Keep rain out of a robot arm's elbow, where one casting turns against another.

Measure along the joint's axis from the inner end of the forearm's collar, where its casting steps up to 118 mm. The collar is 116 mm across and 11 mm wide, and ten countersunk screw heads lie just under its surface; they need covering too. A 1 mm gap follows. Then comes the other casting's nose: a bare, machined land, also 116 mm across, from 12 to 14.5 mm. Beyond it the casting steps up to about 120 mm.

The joint swings through 339° at up to 180°/s, outdoors and in frost. The land is greased at assembly. A fitter must be able to remove your part by hand to reach the screws. Volume is 20 a year.

Covering the screws and sealing the gap can be one job for one rubber ring. It grips the collar and turns with it, while a thin lip reaches over the gap and runs on the land. At 180°/s the lip slides at only 0.18 m/s, so grease is enough.

The body is 11 mm wide with a bore of about 113.4 mm. Stretched 2.3 per cent onto the collar, it holds without clamps and peels off by hand.

The lip tapers from 2.4 mm at its root to 1.2 mm at its edge, so it follows the land lightly. Its edge is moulded to 112.6 mm, which keeps it pressed on the 116 mm land. With the body pushed against the forearm's step, it ends at 14.2 mm, 0.3 mm short of the other casting's step.

A plain band cut from tube would have no lip, so this one is pressed in a mould. Chloroprene withstands both weather and grease.

The part in CadQuery (millimetres):

```python
"""Elbow lip band."""

import cadquery as cq

GAP = 1  # between a housing and the collar that turns before it
LAND = 2.5
BAND_STRETCH = 0.978
MID_COLLAR = dict(od=116, width=11, band=122)


def turned(profile):
    """Revolves a profile of (radius, z)."""
    return cq.Workplane("XZ").polyline(profile).close().revolve(360, (0, 0), (0, 1))


def lip_band_section(od, width, band):
    """Its inside from the collar's step up to the lip's edge, and its outside from there down again."""
    bore, r, mouth = round(BAND_STRETCH * od / 2, 1), band / 2, width
    edge = mouth + GAP + LAND - 0.3
    return [(bore + 0.15, 0), (bore, mouth), (bore - 0.4, edge)], [(bore + 0.8, edge), (bore + 2.4, mouth + 0.3), (r - 0.2, mouth + 0.3), (r, 0)]


inside, outside = lip_band_section(**MID_COLLAR)
result = turned(inside + outside)
```
